This flat plate is the upper backbone of a small four-rotor camera drone (x, y from the craft's centre, nose toward −y). Four diagonal arms meet its underside with 3.9 mm pegs, 1.8 mm high with a 0.3 mm chamfer, at (±28.3, ±28.3) and M3 screws at (±28.3, ±36.8) and (±36.8, ±28.3), each arm loading it with up to 200 N in its plane, while two 15 mm battery straps hang 30 N from it at x ±14, y −4 and 24. It also carries press-in posts for 4.2 mm holes (a 45 mm square at the centre, a 20 mm square about y −45 over a fan, and (±40.5, −54), (±36, 20)) and damper necks of 4 mm at (±11.5, −89.5), (±14, −68), and lets through swinging 6.4 mm posts at (±11, −78.5), camera leads at y −70, cooling air from the nose at y −88, the fan's lead at (18, −45) and motor leads with 11 × 5 mm sockets at x ±25; 2,000 a year.

Nearly everything here is a hole in the right place, so a flat sheet, drilled and routed, does the job without tooling. I choose FR4, 2 mm thick: it is stiff, doesn't conduct, and takes knurled posts. If a clamped joint slips, the arm's peg takes the 200 N first, and on 3.9 × 1.5 mm of hole wall that is 34 MPa.

The pegs get 4 mm holes and place the arms; the screws get 3.4 mm and clamp. One round peg doesn't set an arm's direction, and the play in the holes lets it turn about 1.5 degrees either way, so a jig must hold the arms at 45 degrees while the screws are tightened. Slots 34.5 × 6.5 mm let the motor sockets through, and four slots 18 × 3 mm take the straps. The swinging posts have 10 mm holes, nearly 2 mm clear all round.

The fan's window is a 19 mm square turned by 45 degrees. Its flat sides then face the four posts and leave 2.5 mm of plate beside each hole. The outline is 156 mm long and follows the outer fixings.

CAD program (build123d, mm):

```python
"""Upper plate."""

from build123d import *

ARM_ANGLES = (-45, 45, 135, -135)  # front left, rear left, rear right, front right
PLATE = 2
M3_CLEAR = 3.4
ROOT_PEG = (40, 0)
PEG_D = 4
ROOT_PAIR = (46, 6)
WELLS = [(40.5, -54, 12), (36, 20, 18)]
PACK_Y = 10
STRAP_YS = (PACK_Y - 14, PACK_Y + 14)
STRAP_WIDE = 15
STRAP_X = 12.5
UPPER_OUTLINE = [(14, -99, 6), (19.5, -90, 20), (25, -70, 14), (31.5, -63.5, 14), (46.4, -56.5, 6), (42.3, -37, 60), (38.2, -5, 120), (41.6, 30, 14), (23, 57, 8)]  # x, y, radius
POST_D = 4.2
STACK = 45
PHASE_X, PHASE_YS, PHASE_SLOT = 25, (3, 8.5, 14), 6.5
VIDEO_Y = -45
VIDEO_HOLES = 20
FAN_WINDOW = 19
FAN_LEAD_X = 18
DAMPERS = [(11.5, -89.5), (14, -68)]
DAMPER_NECK = 4
HANGER = (11, -78.5)
HANGER_HOLE = 10
NOSE_OPENINGS = [(-68, 14, 9), (-88, 10, 12)]  # y, width and length: the camera's leads and the air from the nose come up through the plate


def both_sides(half):
    """Places on the +x side, followed by their mirror images."""
    return [*half, *((-p[0], *p[1:]) for p in reversed(half) if p[0])]


def square(pitch, y=0):
    return both_sides([(pitch / 2, y - pitch / 2), (pitch / 2, y + pitch / 2)])


def on_arms(*spots):
    """Where places on the arm lie in the craft, arm by arm."""
    return [tuple(Vector(spot).rotate(Axis.Z, angle))[:2] for angle in ARM_ANGLES for spot in spots]


def rounded(corners):
    """A face inside corners (x, y, radius)."""
    with BuildSketch(mode=Mode.PRIVATE) as sketch:
        Polygon(*(c[:2] for c in corners), align=None)
        for x, y, radius in corners:
            if radius:
                fillet(sketch.vertices().sort_by_distance((x, y, 0))[0], radius)
    return sketch.face()


ROOT_PAIRS = [(ROOT_PAIR[0], side * ROOT_PAIR[1]) for side in (1, -1)]
ARM_SCREWS = on_arms(*ROOT_PAIRS)  # two to each arm

with BuildPart() as plate:
    with BuildSketch():
        add(rounded(both_sides(UPPER_OUTLINE)))
        with Locations(*ARM_SCREWS):
            Circle(M3_CLEAR / 2, mode=Mode.SUBTRACT)
        with Locations(*on_arms(ROOT_PEG)):
            Circle(PEG_D / 2, mode=Mode.SUBTRACT)
        with Locations(*(p[:2] for p in both_sides(WELLS)), *square(STACK), *square(VIDEO_HOLES, VIDEO_Y)):
            Circle(POST_D / 2, mode=Mode.SUBTRACT)
        with Locations(*both_sides(DAMPERS)):
            Circle(DAMPER_NECK / 2, mode=Mode.SUBTRACT)
        with Locations(*both_sides([HANGER])):
            Circle(HANGER_HOLE / 2, mode=Mode.SUBTRACT)
        for y, wide, long in NOSE_OPENINGS:
            with Locations((0, y)):
                RectangleRounded(wide, long, 4, mode=Mode.SUBTRACT)
        with Locations((0, VIDEO_Y)):  # the fan's inlet, between the four posts round it
            RectangleRounded(FAN_WINDOW, FAN_WINDOW, 4, rotation=45, mode=Mode.SUBTRACT)
        with Locations((FAN_LEAD_X, VIDEO_Y)):
            Circle(2.5, mode=Mode.SUBTRACT)
        with GridLocations(2 * PHASE_X, 1, 2, 1):  # the motor leads pass with their sockets on
            SlotCenterToCenter(2 * PHASE_YS[-1], PHASE_SLOT, rotation=90, mode=Mode.SUBTRACT)
        with Locations(*both_sides([(STRAP_X + 1.5, y) for y in STRAP_YS])):
            SlotCenterToCenter(STRAP_WIDE, 3, rotation=90, mode=Mode.SUBTRACT)
    extrude(amount=PLATE)

result = plate.part
```
